- Connects the last joint's reducer in a robot arm to the tool module; 50 a year.
- Datum: the reducer's output face, Ø45.96, with six M4 threads on a Ø36 circle and a Ø4 clocking hole on that circle, 30° from a thread. The reducer's fixed case begins 3 mm behind this face.
- The tool module's cuff, bore 70 and outside 77, covers 1.5 to 10.5 mm in front of the datum. Six M3 screws come in radially at 5.9 mm, and three Ø4 dowels with M2.5 pulling threads at 6.5 mm.
- A thin cable tube, Ø15 outside, is bonded in on the axis and runs back through the reducer. Cables pass on to the tool.
- Torque up to 70 N m; bending about 42 N m from a 25 kg load.
- Nothing may stand out past the cuff's far end, where the tool module begins.

Small threads and dowels carry a lot in little room, so I choose C45 steel rather than aluminium. It's a round part, turned in two chuckings, drilled and blackened.

The outside is Ø69.9, to slide into the cuff. At the back, a 2 mm deep Ø46 recess centres it on the reducer and leaves 1 mm to the fixed case. The floor is 6 mm thick. In front of it a Ø48 recess, 4.5 mm deep, sinks the 4 mm heads of the M4 screws, so nothing stands out.

A diamond pin pressed into the floor clocks the reducer. The tube sits 4.5 mm deep in a Ø15.06 bore, and the cables pass on through Ø13.

Each of three dowels carries 70/(3 × 0.035) = 667 N from torque and up to 4 × 42/(3 × 0.07) = 800 N from bending: together 1,040 N, or 136 MPa beside its thread. Their holes run 8 mm deep and are reamed together with the cuff; six M3 threads between them hold the seam shut.

The model, in CadQuery:

```python
"""Hand output flange. The reducer's output face, the datum, is at z = 1; the tool lies toward -z."""

import math
import cadquery as cq

PITCH = {2: 0.4, 3: 0.5, 4: 0.7, 5: 0.8, 6: 1, 8: 1.25, 10: 1.5, 12: 1.75}
CLEAR = {2: 2.4, 3: 3.4, 4: 4.5, 5: 5.5, 6: 6.6, 8: 9, 10: 11}
DIAMOND_PIN = {3: (2, 4), 4: (3, 6), 5: (3, 6), 6: (4, 8), 8: (6, 8)}  # by its head: the shank's diameter and length
PULL_DOWEL = {4: (10, 2.5), 6: (12, 4)}  # length, and the thread that draws it out
REAMER_UNDER = 0.01
BOND = 0.06  # play of a bonded seat
LEAD = 0.5  # lead-in chamfer
HAND_DRIVE = dict(out_z=1, tube=15, tube_wall=1, tube_seat=4.5)
PILOT_H = 2
SEAM_GAP, SEAM_SLIP, BAND_T = 0.5, 0.1, 2
TOOL_SEAM = dict(d=81, cuff=9, bore=70, m=3, screws=6, screw=8, screw_z=4.6, dowel=4, dowel_z=4)
HAND = dict(out=46, out_pcd=36, out_m=4, out_screws=6, recess=48, floor=6)


def section(*corners):
    """Half section of a turned shape through corners (diameter, z); a third number chamfers the corner."""
    spots, points = [cq.Vector(c[0] / 2, c[1]) for c in corners], []
    for k, (corner, spot) in enumerate(zip(corners, spots)):
        neighbours = (spots[k - 1], spots[(k + 1) % len(spots)])
        points += [spot + (n - spot).normalized() * corner[2] for n in neighbours] if corner[2:] else [spot]
    return cq.Workplane("XZ").polyline(points).close()


def drilled(d, depth, x, z):
    """A hole's tool, from x inward along the X axis."""
    return cq.Workplane("YZ", origin=(x, 0, z)).circle(d / 2).extrude(-depth)


def tapped(m, depth, x, z):
    """A blind thread, and its tap drill two pitches deeper."""
    return drilled(m, depth, x, z).union(drilled(m - PITCH[m], depth + 2 * PITCH[m], x, z))


def seam_thread(s):
    return s["screw"] - (s["d"] - 2 * BAND_T - s["bore"]) / 2 + 2


def dowel_depth(s):
    """How far a seam's dowel holes run into the spigot."""
    return PULL_DOWEL[s["dowel"]][0] - (s["d"] - 2 * BAND_T - s["bore"]) / 2 + 1.5


j, d, s = HAND, HAND_DRIVE, TOOL_SEAM
end, back = -SEAM_GAP - s["cuff"], d["out_z"] + PILOT_H
spigot = s["bore"] - SEAM_SLIP
tube_z = d["out_z"] - d["tube_seat"]
mouth = d["tube"] - 2 * d["tube_wall"]
floor_z = d["out_z"] - j["floor"]

flange = section(
    (j["recess"], floor_z), (j["recess"], end, LEAD), (spigot, end, LEAD), (spigot, back, LEAD),
    (j["out"], back, LEAD), (j["out"], d["out_z"]), (d["tube"] + BOND, d["out_z"], LEAD),
    (d["tube"] + BOND, tube_z), (mouth, tube_z), (mouth, floor_z, LEAD),
).revolve(360, (0, 0), (0, 1))

# output screws and diamond pin
flange = flange.cut(
    cq.Workplane("XY", origin=(0, 0, floor_z))
    .polarArray(j["out_pcd"] / 2, 0, 360, j["out_screws"])
    .circle(CLEAR[j["out_m"]] / 2)
    .extrude(j["floor"])
)
dowel_angle = math.pi / j["out_screws"]
flange = flange.cut(
    cq.Workplane("XY", origin=(0, 0, floor_z))
    .center(j["out_pcd"] / 2 * math.cos(dowel_angle), j["out_pcd"] / 2 * math.sin(dowel_angle))
    .circle((DIAMOND_PIN[j["out_m"]][0] - REAMER_UNDER) / 2)
    .extrude(j["floor"])
)

# seam screws
thread = tapped(s["m"], seam_thread(s), spigot / 2, end + s["screw_z"])
for k in range(s["screws"]):
    flange = flange.cut(thread.rotate((0, 0, 0), (0, 0, 1), (k + 0.5) * 360 / s["screws"]))

# seam dowels, in every other gap between the screws
dowel = drilled(s["dowel"] - REAMER_UNDER, dowel_depth(s), spigot / 2, end + s["dowel_z"])
for k in range(s["screws"] // 2):
    flange = flange.cut(dowel.rotate((0, 0, 0), (0, 0, 1), k * 360 / (s["screws"] // 2)))

result = flange
```
